A drone's thin tail cone slides on over the motor and is held at its top by one M2.5 screw, and this part gives that screw something to bite on; it is carried by the flat rear face of a laminate firewall. From the motor shaft's axis and that face as datum, the screw is 5 mm aft on the centre line, the cone's outside is about 26.5 mm up there, with a 0.8 mm wall that closes in slightly toward the rear, and the motor below turns at a radius of 17.5 mm. It must take a 20 N push on the cone and repeated removal of the screw, outdoors, and 200 are needed a year.

There are about 8 mm between the cone's wall and the spinning motor. The lug uses 6.4 mm of that and stays nearly 2 mm clear of the motor. That depth holds a 4 mm brass insert, which outlasts a thread cut in plastic when the cone comes off often.

The lug is 10 mm wide and 10 mm long, with the screw in the middle. The top follows the cone's inside with 0.1 mm to spare, and the hole stands square to the cone's skin, so the screw head sits flat.

A 20 N push at 5 mm from the firewall loads the glued face to about 1.5 MPa in bending. The part is ASA, printed on the face that is glued, which comes out flat.

The model, in CadQuery:

```python
"""Upper cone lug, drawn in the aircraft's axes: Y forward, Z up.

The motor shaft's axis lies at x = 0, z = 18.5, and the firewall's rear face at y = -413.
"""

import cadquery as cq

FAR = 100
TAIL_Y = -410
CONE_WALL = 0.8
FIREWALL_T = 3
SHAFT_Z = 18.5
CONE_SEAM = [(0, 45.3), (20, 42.3), (38, 34), (50, 23), (55, 10), (54.5, -1), (40, -9.7), (20, -14.3), (0, -15.4)]
CONE_ROWS = [(TAIL_Y - 0.3, 0), (-440, 0.45), (-470, 1)]  # y, how round
CONE_END_R = 24
CONE_SCREW_Y = -418
LUG = (10, 10, 6.4)


def surface(body, x, y):
    """The point on top of a cone body, and the normal there."""
    ray = cq.Edge.makeLine(cq.Vector(x, y, SHAFT_Z), cq.Vector(x, y, FAR))
    inside = ray.intersect(body.val())
    point = max((vertex.Center() for vertex in inside.Vertices()), key=lambda p: p.z)
    normal = body.faces("%BSPLINE").val().normalAt(point)
    return point, normal if normal.z > 0 else normal * -1


def cone_section(y, rounding, inset=0):
    points = []
    for x, z in [*CONE_SEAM, *[(-x, z) for x, z in CONE_SEAM[-2:0:-1]]]:
        ray = cq.Vector(x, 0, z - SHAFT_Z)
        length = ray.Length + (CONE_END_R - ray.Length) * rounding - inset
        points.append(cq.Vector(0, y, SHAFT_Z) + ray.normalized() * length)
    edge = cq.Edge.makeSpline(points, periodic=True, parameters=list(range(len(points) + 1)))
    return cq.Wire.assembleEdges([edge])


def cone_body(inset=0):
    sections = [cone_section(y + inset * rounding, rounding, inset) for y, rounding in CONE_ROWS]
    return cq.Workplane(obj=cq.Solid.makeLoft(sections))


wide, long, high = LUG
seat, normal = surface(cone_body(), 0, CONE_SCREW_Y)
screw_hole = cq.Workplane(cq.Plane(origin=seat, normal=normal)).circle(1.75).extrude(-12)

result = (
    cq.Workplane(origin=(0, TAIL_Y - FIREWALL_T - long / 2, seat.z - CONE_WALL))
    .box(wide, long, 2 * high)
    .intersect(cone_body(CONE_WALL + 0.1))
    .cut(screw_hole)
)
```
